This half of a toy's one-button remote is also the cover of its coin cell. Datum: the seam, under the button, +x forward, z up, in mm.

- Top shell's outline: lobes of radius 12.4 at (3, ±8.6), running to a tail of radius 6 at (-28, 0).
- LED on the x axis, halved by the seam: body 3, flange 3.8 at x 13.2 to 14.2.
- Board: within x -14.3 to 12 and y ±14, underside z 0.25, 1.2 thick, 1.6 holes at (-12.2, ±9.2). The top shell has 1.6 sockets above them.
- Coin cell: 20 x 3.2, under the board, centred at (-2.5, 0).
- Screws: 1.7 x 7, head 3.2, waist 1.2, last 2.8 threaded; at (-20, 0) and (3, ±16.7). The top's bosses start at z 0.9.
- Undone screws must stay in this part.
- A lanyard passes through at (-29.6, 0).
- Whole remote within 15 thick.
- 200,000 yearly.

The screws decide the inside of this shell. Each passes through a 1 mm web with a 1.4 mm hole, and its 1.7 mm thread is driven through once. After that, the 1.2 mm waist turns freely in the web. When undone, the 2.8 mm thread lies in a pocket 3.2 mm deep, and the web keeps it from falling out. Wells sink the heads from outside.

Two posts support the board. Their 1.4 mm pegs pass through it into the top shell and line up the halves.

The body follows the given outline and is 5 mm deep, with a round drum of 5.6 mm in the middle. That leaves about 4.6 mm under the board for the 3.2 mm cell and its holder. Half a nose holds the LED by its flange.

ABS takes the formed threads and knocks well. Injection moulding makes posts, wells and the lanyard's eye in one shot, with 1.2 mm walls except at the tail. Round the eye the tail is solid and about 3 mm thick, so it will tend to sink and will cool slowly. Before the mould is made, it needs a groove round the eye, 1 mm wide and 2.5 mm deep from the seam, midway between the eye and the outside.

The model, in CadQuery:

```python
"""Remote bottom."""

import math
import cadquery as cq

DRAFT = 1
LEAD_IN = 0.3
LEG_D = 0.5
LED_D = 3
LED_FLANGE_D = 3.8
LED_FLANGE_T = 1
LED_H = 5.2
REMOTE_SCREW = (1.7, 7, 3.2, 1.4)
THREAD_L = 2.8
PILOT = 0.8
REMOTE_WALL = 1.2
LOBE, LOBE_R, TAIL_X, TAIL_R, NOTCH_R = (3, 8.6), 12.4, -28, 6, 3
SHELL_H, SHELL_EDGE, DRUM_R, DRUM_H, DRUM_EDGE = 5, 3.2, 14.8, 5.6, 0.5
NOSE_D, NOSE_X, REMOTE_LED_X = 7, 16.6, 13.2
LANYARD_X, LANYARD_W, LANYARD_L = -29.6, 5.2, 2.7
REMOTE_PEGS = ((-12.2, 9.2), (-12.2, -9.2))
REMOTE_PEG_D = 1.4
REMOTE_REST_D = 2.4
REMOTE_SCREWS, REMOTE_BOSS_D = ((-20, 0), (LOBE[0], 16.7), (LOBE[0], -16.7)), 3.8
REMOTE_BOARD_Z, REMOTE_BOARD_T = LEG_D / 2, 1.2
REMOTE_SCREW_Z, KEEPER_T, THREAD_ROOM_D = -3.3, 1, 2  # under their heads, the web that keeps them, and the pocket behind it
REMOTE_BOSS_Z = REMOTE_SCREW_Z + REMOTE_SCREW[1] - THREAD_L


def lean(height, angle=DRAFT):
    return height * math.tan(math.radians(angle))


def pilot(screw):
    return round(PILOT * screw[0], 1)


def turned(points):
    """A round part about the z axis, from the (radius, z) points of its profile."""
    return cq.Workplane("XZ").polyline(points).close().revolve(360, (0, 0, 0), (0, 1, 0))


def at_points(part, points):
    """A copy of the part at each point."""
    return cq.Workplane("XY").pushPoints(points).eachpoint(lambda loc: part.val().moved(loc), True)


def heart(inset):
    """Two lobes that taper to a round tail."""
    run = (LOBE[0] - TAIL_X, LOBE[1])
    angle = math.atan2(run[1], run[0]) + math.acos((TAIL_R - LOBE_R) / math.hypot(*run))
    touch = lambda x, y, r, side: (x + (r - inset) * math.cos(angle), side * (y + (r - inset) * math.sin(angle)))
    lobe_r, notch_r = LOBE_R - inset, NOTCH_R + inset
    # the notch is rounded by a circle that touches both lobes
    reach = math.sqrt((lobe_r + notch_r) ** 2 - LOBE[1] ** 2)
    share = lobe_r / (lobe_r + notch_r)
    notch = lambda side: (LOBE[0] + reach * share, side * LOBE[1] * (1 - share))
    return (
        cq.Workplane("XY")
        .moveTo(*touch(TAIL_X, 0, TAIL_R, 1))
        .threePointArc((TAIL_X - TAIL_R + inset, 0), touch(TAIL_X, 0, TAIL_R, -1))
        .lineTo(*touch(*LOBE, LOBE_R, -1))
        .threePointArc((LOBE[0], -LOBE[1] - lobe_r), notch(-1))
        .threePointArc((LOBE[0] + reach - notch_r, 0), notch(1))
        .threePointArc((LOBE[0], LOBE[1] + lobe_r), touch(*LOBE, LOBE_R, 1))
        .close()
    )


def remote_half(inset):
    """Half of the remote's body, above the seam, or what lies that far inside it."""
    drum = (
        turned([
            (0, 0),
            (DRUM_R - inset, 0),
            (DRUM_R - inset - lean(DRUM_H, 2), DRUM_H - inset),
            (0, DRUM_H - inset),
        ])
        .faces(">Z").edges().fillet(DRUM_EDGE)
    )
    half = heart(inset).extrude(SHELL_H - inset).faces(">Z").edges().fillet(SHELL_EDGE - inset)
    return half.union(drum)


def remote_room():
    """The hollow of a shell; it ends short of the lanyard's eye."""
    end = (
        cq.Workplane("XY")
        .box(10, 20, 2 * DRUM_H)
        .translate((-5, 0, 0))
        .rotate((0, 0, 0), (0, 1, 0), 2)
        .translate((LANYARD_X + LANYARD_L / 2 + REMOTE_WALL, 0, 0))
    )
    return remote_half(REMOTE_WALL).cut(end)


def led_seat():
    """Bore for a T-1 LED in the nose, with a shoulder for its flange."""
    shoulder = cq.Workplane("YZ", origin=(REMOTE_LED_X + LED_FLANGE_T + 0.1, 0, 0))
    bore = shoulder.circle(LED_D / 2 + 0.05).extrude(LED_H)
    flange = shoulder.circle(LED_FLANGE_D / 2 + 0.1).extrude(-3)
    return bore.union(flange)


def remote_shell():
    """What both shells share: the wall, the nose for the LED and the eye for a lanyard."""
    nose = (
        cq.Workplane("XY")
        .moveTo(LOBE_R - 2, 0)
        .lineTo(NOSE_X, 0)
        .lineTo(NOSE_X, NOSE_D / 2 - 1.4)
        .tangentArcPoint((NOSE_X - 1.4, NOSE_D / 2), relative=False)
        .lineTo(LOBE_R - 2, NOSE_D / 2)
        .close()
        .revolve(180, (0, 0, 0), (1, 0, 0))
    )
    eye = (
        cq.Workplane("XY", origin=(LANYARD_X, 0, 0))
        .ellipse(LANYARD_L / 2, LANYARD_W / 2)
        .workplane(offset=SHELL_H + 0.1)
        .ellipse(LANYARD_L / 2 + 0.1, LANYARD_W / 2 + 0.1)
        .loft()
    )
    return nose.union(remote_half(0)).cut(remote_room()).cut(led_seat()).cut(eye)


def make_remote_bottom():
    floor, keeper = REMOTE_WALL - DRUM_H - 0.1, REMOTE_SCREW_Z + KEEPER_T
    # posts under the board, with pegs that pass through it into the top shell
    peg_top = REMOTE_BOARD_Z + REMOTE_BOARD_T + 1.8
    post = turned([
        (0, floor),
        (REMOTE_REST_D / 2 + 0.1, floor),
        (REMOTE_REST_D / 2, REMOTE_BOARD_Z),
        (REMOTE_PEG_D / 2, REMOTE_BOARD_Z),
        (REMOTE_PEG_D / 2, peg_top - LEAD_IN),
        (REMOTE_PEG_D / 2 - LEAD_IN, peg_top),
        (0, peg_top),
    ])
    # each screw is driven through a web once; undone, its thread lies in the pillar's pocket and its waist in the web
    well_r = REMOTE_SCREW[2] / 2 + 0.2
    pillar_r, pillar_z = well_r + REMOTE_WALL + 0.2, REMOTE_WALL - SHELL_H - 0.1
    pillar = turned([
        (0, pillar_z),
        (pillar_r, pillar_z),
        (pillar_r, keeper),
        (REMOTE_BOSS_D / 2 + 0.1, keeper),
        (REMOTE_BOSS_D / 2, REMOTE_BOSS_Z),
        (0, REMOTE_BOSS_Z),
    ])
    # wells for the screws' heads, the holes in the webs and the pockets
    bore = turned([
        (0, REMOTE_SCREW_Z - SHELL_H),
        (well_r, REMOTE_SCREW_Z - SHELL_H),
        (well_r, REMOTE_SCREW_Z),
        (pilot(REMOTE_SCREW) / 2, REMOTE_SCREW_Z),
        (pilot(REMOTE_SCREW) / 2, keeper),
        (THREAD_ROOM_D / 2, keeper),
        (THREAD_ROOM_D / 2 + 0.05, REMOTE_BOSS_Z),
        (0, REMOTE_BOSS_Z),
    ])
    return (
        remote_shell()
        .mirror("XY")
        .union(at_points(post, REMOTE_PEGS))
        .union(at_points(pillar, REMOTE_SCREWS))
        .cut(at_points(bore, REMOTE_SCREWS))
    )


result = make_remote_bottom()
```
